Under the nose of an indoor towing vehicle hangs a radio tag reader that reads tags in the floor. It needs something between it and the steel plate above.

- Steel plate: underside 100 mm above the floor, with two M5 threads at (30, 30) and (-30, -30) from the reader's centre.
- Reader: 80 x 80 mm, 35 mm high, 0.26 kg, with through holes at the same two places. Its screws have heads 5 mm high and pass through reader and spacer.
- The reader's face must be no more than 50 mm from the floor.
- No metal, apart from the two screws, within 15 mm of the reader's back.
- Nothing, screw heads included, lower than 35 mm above the floor.
- 300 a year.

Three heights settle the thickness. The reading distance asks for at least 100 - 35 - 50 = 15 mm, and so does the gap to the steel. The screw heads allow at most 100 - 35 - 5 - 35 = 25 mm. I take 20 mm. The reader's face is then 45 mm above the floor and the screw heads 40 mm.

The rule about metal calls for a plastic. Acetal is stiff, so the long screws can be tightened against it, and it takes up little water.

The shape is a plain block of 80 x 80 mm, milled from 20 mm sheet, with its corners rounded to 6 mm. A laser does not suit it: in acetal this thick the cut tapers and melts, and the hot plastic gives off formaldehyde and burns with a flame that is hard to see. It backs the reader over its whole face. Two loose tubes round the screws would use less plastic, but the reader would rest on one diagonal only and could rock. The two holes are 5.5 mm, drilled in a jig, and no mould is needed.

The model, in OpenSCAD:

```openscad
// Reader spacer. Its lower face, on the reader's back, lies at z = 0, which is 80 mm above the floor.

$fn = 96;

clear_5 = 5.5;  // ISO 273 medium
reader = [80, 80, 35];
reader_spacer = 20;
reader_holes = [[30, 30], [-30, -30]];
corner_radius = 6;
eps = 0.01;

// A box with round upright edges, standing on z = 0.
module block(size, radius) {
    linear_extrude(size[2])
        offset(r = radius)
            square([size[0] - 2 * radius, size[1] - 2 * radius], center = true);
}

module drill(points, diameter, depth) {
    for (p = points)
        translate([p[0], p[1], -eps])
            cylinder(d = diameter, h = depth + 2 * eps);
}

difference() {
    block([reader[0], reader[1], reader_spacer], corner_radius);
    drill(reader_holes, clear_5, reader_spacer);
}
```
